Stray light is the problem here. On a small sensor board, two infrared emitters sit either side of a receiver, 5.5 mm from it, behind a dark window. Light must reach the receiver only from outside, not sideways from the emitters or by reflection off the window's inner face.

Datum: the receiver's axis where it meets the board. All three parts are 3 mm round and 5.2 high, with a 3.8 mm flange 1 mm high at the foot. The window's inner face, near the axis, is a curve of radius 19.8 about a point 11.7 behind the board's face and 5.5 below the axis. It is therefore about 7.3 away and slopes. Window and board may each sit a few tenths out. The piece is fitted by hand, has no load beyond that, and is needed 200,000 times a year.

Something opaque must touch a window whose distance varies, so I make it of black silicone, pressed in a simple two-part mould. One block, 4 mm high and about 16.8 × 5.8 at its foot, goes over all three parts. Its bores are 2.9 mm, so they grip the 3 mm cases without glue. Recesses of 4 mm at the foot clear the flanges, and small funnels guide the parts in.

The emitters stand out of the block by 1.2 mm and shine freely. Round the receiver a hood of about 5 mm outside and 3.2 inside runs on to the window. Its end follows the window's slope and is 0.7 mm too long, so it stays pressed until window and board sit that much too far apart, and closes the gap by which reflected light would enter. The wall of 0.9 mm is soft enough to give when window or board sits out of place.

The worst case sets the 0.7 mm. With window and board each 0.3 mm out, they can sit 0.6 too far apart. A hood only 0.2 too long would then leave a gap of 0.4 that lets reflected light in; this one is still pressed by 0.1. When both sit too close, it is squeezed by 1.3 of its 4 mm, which a soft silicone of about 40 Shore A bears, so I choose that grade. The window slides its last 4 mm sideways over the hood, and dry silicone would cling to it and lean over. The hood's end is therefore wetted with isopropyl alcohol just before, which then dries off.

CAD program (FreeCAD, mm):

```python
"""Baffle. The receiver's hood presses on the window, so that no light reaches it from inside."""

import math
import FreeCAD as App
import Part
from FreeCAD import Vector

DRAFT = 0.7
FRONT_X, BODY_Y, BODY_R = 32.5, 22, 22
CROWN_R = 27
PANEL_IN = 17.9
WINDOW_T = 2.2
BOARD_T = 1.2
SENSOR_X = 43
SENSOR_Y = 27
EYE_Y = 0.5
EYE_PITCH = 5.5
EYE_D = 3
BAFFLE_W, BAFFLE_H = 5.4, 4


def slope(length):
    return abs(length) * math.tan(math.radians(DRAFT))


SENSOR = App.Placement(Vector(SENSOR_X, SENSOR_Y, 0), App.Rotation(Vector(0, 1, 0), 90))
EYES = [(k * EYE_PITCH, EYE_Y) for k in (-1, 0, 1)]


def post(at, d, tip, root):
    """A drafted round along Z: d at its tip, wider at its root."""
    return Part.makeCone(d / 2, d / 2 + slope(root - tip), abs(root - tip), Vector(*at, tip), Vector(0, 0, root - tip))


def oval(w, h, z, grow=0):
    """A lying outline with round ends, at height z."""
    c, r = (w - h) / 2, h / 2 + grow
    return Part.Wire([
        Part.LineSegment(Vector(-c, -r, z), Vector(c, -r, z)).toShape(),
        Part.Arc(Vector(c, -r, z), Vector(c + r, 0, z), Vector(c, r, z)).toShape(),
        Part.LineSegment(Vector(c, r, z), Vector(-c, r, z)).toShape(),
        Part.Arc(Vector(-c, r, z), Vector(-c - r, 0, z), Vector(-c, -r, z)).toShape(),
    ])


def tapered(w, h, *levels):
    """An oval through levels (z, growth)."""
    return Part.makeLoft([oval(w, h, z, g) for z, g in levels], True, True)


def turned(points):
    """A solid of revolution about Z through (radius, z)."""
    outline = Part.makePolygon([Vector(r, 0, z) for r, z in points + points[:1]])
    return Part.Face(outline).revolve(Vector(0, 0, 0), Vector(0, 0, 1), 360)


def capsule(inset, side):
    """The round front end of the body, inset from its outside and flat at +-side."""
    crown, drop = CROWN_R - inset, BODY_R - CROWN_R
    edge = drop + math.sqrt(crown**2 - side**2)
    a, b, c, d, top = [
        Vector(FRONT_X, BODY_Y - r, z)
        for r, z in [(edge, -side), (0, -side), (0, side), (edge, side), (drop + crown, 0)]
    ]
    section = Part.Wire([
        Part.LineSegment(a, b).toShape(),
        Part.LineSegment(b, c).toShape(),
        Part.LineSegment(c, d).toShape(),
        Part.Arc(d, top, a).toShape(),
    ])
    return Part.Face(section).revolve(Vector(FRONT_X, BODY_Y, 0), Vector(0, 0, 1), 180)


def baffle_bores():
    r = (EYE_D - 0.1) / 2
    bore = turned([(0, 0), (2, 0), (2, 1.05), (r + 0.25, 1.05), (r, 1.3), (r, 3.6), (r + 0.15, BAFFLE_H), (0, BAFFLE_H)])
    return [bore.translated(Vector(x, 0, 0)) for x, _ in EYES]


here = (SENSOR * App.Placement(Vector(*EYES[1], BOARD_T), App.Rotation())).inverse()
reach = 2 * BAFFLE_H + 1

baffle = tapered(2 * EYE_PITCH + BAFFLE_W, BAFFLE_W, (0, 0.2), (BAFFLE_H, -0.1))
window = capsule(WINDOW_T - 0.7, PANEL_IN).transformed(here.toMatrix())  # 0.7 too long, as window and board may sit 0.6 too far apart
hood = post((0, 0), BAFFLE_W - 0.4, reach, BAFFLE_H - 0.1).common(window)
baffle = baffle.fuse(hood).removeSplitter()
for tool in [*baffle_bores(), post((0, 0), EYE_D + 0.2, BAFFLE_H, reach)]:
    baffle = baffle.cut(tool)

result = baffle.removeSplitter()
Part.show(result)
```
